Carry a motor's magnet ring on its shaft, inside a very flat drive for a powered knee brace. Heights start at the top of the lower bearing, whose inner ring, 8 to 10.6 mm across, turns with the shaft while the 23 mm housing around it stands still up to height 0. The shaft is 7.99 mm in diameter. The magnet ring has a 26 mm bore and a 33.8 mm outside, and must sit from −4.2 to 7.8. From above, a fixed boss 21.5 mm across reaches down to 5.7 with the second bearing in it. The part passes on 0.24 N·m at up to 3,000 rpm, and 40 are needed a year.

The fixed boss reaches down inside the magnet ring, so the hub is a shallow cup that opens upward around it. It is turned from 6061-T6, which keeps the rotor's inertia low.

A foot 10.4 mm across and 0.7 mm high stands on the bearing's inner ring and lifts the web clear of the parts that don't turn. The web is 4 mm thick. Its 23 mm recess leaves 0.75 mm around the boss and 1 mm below it.

The rim is 25.97 mm outside, for a bonded fit in the magnet ring. A lip of 28 mm at the top stops the ring at height 7.8, which sets it level with the stator without a jig.

The hub is bonded to the shaft over 4.1 mm, between its chamfers. At 0.24 N·m the adhesive there carries about 0.6 MPa, so no key or screw is needed.

The model, in build123d:

```python
"""Rotor hub, at its level in the drive: the top of the lower bearing, height 0 in the brief, is at z = 68.8."""

from build123d import *

LEAD_IN = 0.4
OUTPUT_FACE = 30.3
SPLINE_WIDTH = 6.5
CUP_LENGTH = 21.4
WAVE_HUB_RISE = 4.6
SPLINE_LOW = OUTPUT_FACE + CUP_LENGTH
SPLINE_TOP = SPLINE_LOW + SPLINE_WIDTH
WAVE_TOP = SPLINE_TOP + WAVE_HUB_RISE
SHAFT_D = 8
SHAFT_COLLAR_D = 10.4
LOWER_BEARING_LOW = WAVE_TOP + 1
UPPER_BEARING_TOP = 79.5
LOWER_BEARING_TOP = LOWER_BEARING_LOW + 5
STACK = 8
ROTOR_BORE = 26
STACK_LOW = 66.6
MOTOR_BOSS_LOW = UPPER_BEARING_TOP - 5
ROTOR_WEB_LOW, ROTOR_WEB_TOP, ROTOR_TOP = LOWER_BEARING_TOP + 0.7, MOTOR_BOSS_LOW - 1, STACK_LOW + STACK + 2
ROTOR_HUB_OUTSIDE = [(SHAFT_COLLAR_D, LOWER_BEARING_TOP), (SHAFT_COLLAR_D, ROTOR_WEB_LOW), (ROTOR_BORE - 0.03, ROTOR_WEB_LOW, LEAD_IN), (ROTOR_BORE - 0.03, ROTOR_TOP), (28, ROTOR_TOP), (28, ROTOR_TOP + 1)]
ROTOR_HUB_INSIDE = [(SHAFT_D + 0.02, LOWER_BEARING_TOP, 0.3), (SHAFT_D + 0.02, ROTOR_WEB_TOP, 0.3), (23, ROTOR_WEB_TOP), (23, ROTOR_TOP + 1, 0.3)]


def corners(outside, inside=None):
    """A turned piece's half section as (radius, level), with its chamfers: up the outside and down the inside."""
    loop = [*outside, *(inside[::-1] if inside else [(0, outside[-1][1]), (0, outside[0][1])])]
    points = [Vector(p[0] / 2, p[1]) for p in loop]
    out = []
    for k, p in enumerate(points):
        cut = loop[k][2] if len(loop[k]) > 2 else 0
        out += [p + (points[(k + step) % len(points)] - p).normalized() * cut for step in (-1, 1)] if cut else [p]
    return [(p.X, p.Y) for p in out]


def half_section(outside, inside=None):
    with BuildSketch(Plane.XZ) as shape:
        Polygon(*corners(outside, inside), align=None)
    return shape.sketch


with BuildPart() as hub:
    revolve(half_section(ROTOR_HUB_OUTSIDE, ROTOR_HUB_INSIDE), Axis.Z)

result = hub.part
```
